If a robot's base axis overruns, a dog on the turning side hits this fixed part through a rubber-like pad. One is needed per robot, 300 a year.

- It stands on a 24 mm plate of S235, centred 116 mm from the turning axis. The plate may be cut up to 10 mm deep for it and tapped M8.
- A reducer flange fills the plate out to radius 95, and the plate's edge is at 135.
- The dog comes from either side. Its flat flank spans radius 97 to 124.
- Pads 28 long, 15 high and 14 mm thick are glued on, one per side. Their faces must stand 25 mm from the part's middle, with their centres 8.5 mm above the plate.
- Turning parts pass 17.5 mm above the plate.
- The blow is 45 kN along the travel, and no screw may carry it in shear.

The 45 kN acts well above the plate, so the block must neither slide nor tip. Its foot, 42 × 38 mm, sits 9 mm deep in a slot whose side takes the thrust. The tipping moment about the middle of that side is 45 kN × 13 mm = 585 N m. Over half the foot's width, 21 mm, the two M8 screws hold 28 kN between them. A foot only as wide as the block would nearly double that.

The upper part is 22 mm wide, which puts the pad faces at 25 mm. At its root it bends with 45 kN × 8.5 mm = 383 N m, or about 127 MPa, which quenched and tempered 42CrMo4 carries easily.

The block ends 16 mm above the plate, under the turning parts, with the screw heads sunk. It is milled from bar, with 3 mm radii on the foot's corners to suit a milled slot.

The model, in CadQuery:

```python
"""Stop block, from the middle of its foot's underside, which lies 9 mm below the plate's top.

x runs along the travel, y away from the turning axis, z up.
"""

import cadquery as cq

CLEAR = {3: 3.4, 4: 4.5, 5: 5.5, 6: 6.6, 8: 9, 10: 11, 14: 15.5}
SINK = {5: 9.5, 6: 11, 8: 14}  # counterbores
BLOCK_W = 22
BLOCK_L = 38
BLOCK_R = 3
J1_BLOCK_T = 25
BLOCK_FOOT = 42
BLOCK_SUNK = 9
BLOCK_SCREWS = [(0, -9), (0, 9)]
BLOCK_SCREW_SEAT = 13
UP = (True, True, False)

height = J1_BLOCK_T

block = (
    cq.Workplane("XY")
    .box(BLOCK_FOOT, BLOCK_L, BLOCK_SUNK, centered=UP)
    .edges("|Z")
    .fillet(BLOCK_R)
    .union(cq.Workplane("XY").box(BLOCK_W, BLOCK_L, height, centered=UP))
    .faces(">Z")
    .workplane(origin=(0, 0, height))
    .pushPoints(BLOCK_SCREWS)
    .cboreHole(CLEAR[8], SINK[8], height - BLOCK_SCREW_SEAT)
)

result = block
```
